An edge sensor has to look down just outside each track, ahead of it, so the robot notices the end of a roof panel in time. Your part carries it from the side plate.

Datum: midway between two M5 threads in the plate's outer face, 18 mm apart on a horizontal line. The sensor is an M18 x 1 barrel, upright, with its axis 105 mm out from the plate. A shroud screwed onto it from below must seat against your underside, 16 mm above the datum, and a nut clamps from above.

The track's round end comes within 29 mm behind the sensor's axis. Below the datum the plate offers a flat for 9 mm.

The sensor itself weighs next to nothing, but people will snag it: allow 80 N up or down at its axis. It's out in sun and spray. We'll need 600 a year.

An angle with one bend is enough: a short leg on the plate and a 121 mm shelf for the sensor. It is laser cut from 5052, folded and powder coated for the weather.

The snag load sets the sheet. Eighty newtons at 105 mm make 8.4 N m, and the worst place is the leg at the screws, where two 5.5 mm holes leave 23 of the 34 mm width. At 4 mm thick that is 137 MPa, against a yield of about 190. In 3 mm it would be some 240, and the arm would stay bent.

The 34 mm width puts the rear edge 17 mm behind the sensor's axis, so 12 mm remain to the track. The leg is 28 high and ends 8 below the screws. The sensor's hole is 18.5, and nut and shroud clamp the shelf between them.

The shelf's two free corners stand 121 mm out from the plate, and left square they could cut whoever snags the arm. So they are rounded to 8 mm in the laser cut, and all edges are deburred ahead of the powder coat.

The part in build123d (millimetres):

```python
"""Sensor arm, drawn upside down: x runs out from the plate, z runs down from the shelf's top face, and the brief's datum lies at x = 0, y = 0, z = 20."""

import math
from build123d import *

X, Y, Z = Vector(1, 0, 0), Vector(0, 1, 0), Vector(0, 0, 1)
SIDES = (-1, 1)  # right, left
DOWN = (Align.CENTER, Align.CENTER, Align.MAX)
CLEAR = {3: 3.4, 4: 4.5, 5: 5.5, 6: 6.6, 8: 9, 12: 12.5}
DRILL_POINT = 118
SIDE_IN, SIDE_T = 222, 8
SIDE_OUT = SIDE_IN + SIDE_T
SENSOR_D = 18
SHELF_W = 34
OUTRIGGER_Y = 335
OUTRIGGER_T = 4
OUTRIGGER_L, OUTRIGGER_H, OUTRIGGER_SCREW = OUTRIGGER_Y - SIDE_OUT + 16, 28, (9, 20)
OUTRIGGER_R = 8  # the shelf's free corners, for whoever snags the arm; all edges are deburred before the powder coat


def at(origin, z_dir, x_dir=None):
    z_dir = Vector(z_dir)
    return Location(Plane(origin, x_dir or (X if abs(z_dir.X) < 0.5 else Y), z_dir))


def plain(start, along, d, depth, **more):
    return dict(at=tuple(start), along=tuple(along), d=d, depth=depth, through=True, **more)


def drill(holes):
    """Cuts a table of holes into the part that is being built."""
    for hole in holes:
        r = hole["d"] / 2
        with Locations(at(hole["at"], -Vector(hole["along"]))):
            Cylinder(r, hole["depth"], align=DOWN, mode=Mode.SUBTRACT)
            if "tap" in hole:
                Cylinder(hole["tap"] / 2, hole["tap_depth"], align=DOWN, mode=Mode.SUBTRACT)
            if "counterbore" in hole:
                Cylinder(hole["counterbore"][0] / 2, hole["counterbore"][1], align=DOWN, mode=Mode.SUBTRACT)
            if not hole["through"]:
                with Locations((0, 0, -hole["depth"])):
                    Cone(0, r, r / math.tan(math.radians(DRILL_POINT / 2)), align=DOWN, mode=Mode.SUBTRACT)


def polygon(points, radius=0):
    """A flat outline; radius rounds all its corners, or is a list with one for each."""
    face = Face(Wire.make_polygon([(x, y, 0) for x, y in points]))
    face = face if face.normal_at().Z > 0 else -face
    for (x, y), r in zip(points, radius if isinstance(radius, list) else [radius] * len(points)):
        if r:
            face = face.fillet_2d(r, [min(face.vertices(), key=lambda v: math.hypot(v.X - x, v.Y - y))])
    return face


def folded(points, t, r):
    """Section of bent sheet: points run along one face, the thickness lies to their left, r is the inside radius."""
    ways = [(Vector(*b) - Vector(*a)).normalized() for a, b in zip(points, points[1:])]
    left = [Z.cross(w) for w in ways]
    shifts = [left[0], *((a + b) / (1 + a.dot(b)) for a, b in zip(left, left[1:])), left[-1]]
    other = [tuple(Vector(*p) + s * t)[:2] for p, s in zip(points, shifts)]
    turns = [a.cross(b).Z > 0 for a, b in zip(ways, ways[1:])]
    return polygon([*points, *other[::-1]], [0, *(r + t * k for k in turns), 0, 0, *(r + t * (not k) for k in turns[::-1]), 0])


OUTRIGGER_SECTION = [(0, OUTRIGGER_H), (0, 0), (OUTRIGGER_L, 0)]
OUTRIGGER_HOLES = [
    plain((OUTRIGGER_Y - SIDE_OUT, 0, OUTRIGGER_T), -Z, SENSOR_D + 0.5, OUTRIGGER_T),
    *(plain((0, k * OUTRIGGER_SCREW[0], OUTRIGGER_SCREW[1]), X, CLEAR[5], OUTRIGGER_T) for k in SIDES),
]

with BuildPart() as arm:
    extrude(Plane.XZ * folded(OUTRIGGER_SECTION, OUTRIGGER_T, OUTRIGGER_T), SHELF_W / 2, both=True)
    drill(OUTRIGGER_HOLES)
    fillet(arm.edges().filter_by(Axis.Z).group_by(Axis.X)[-1], OUTRIGGER_R)

result = arm.part
```
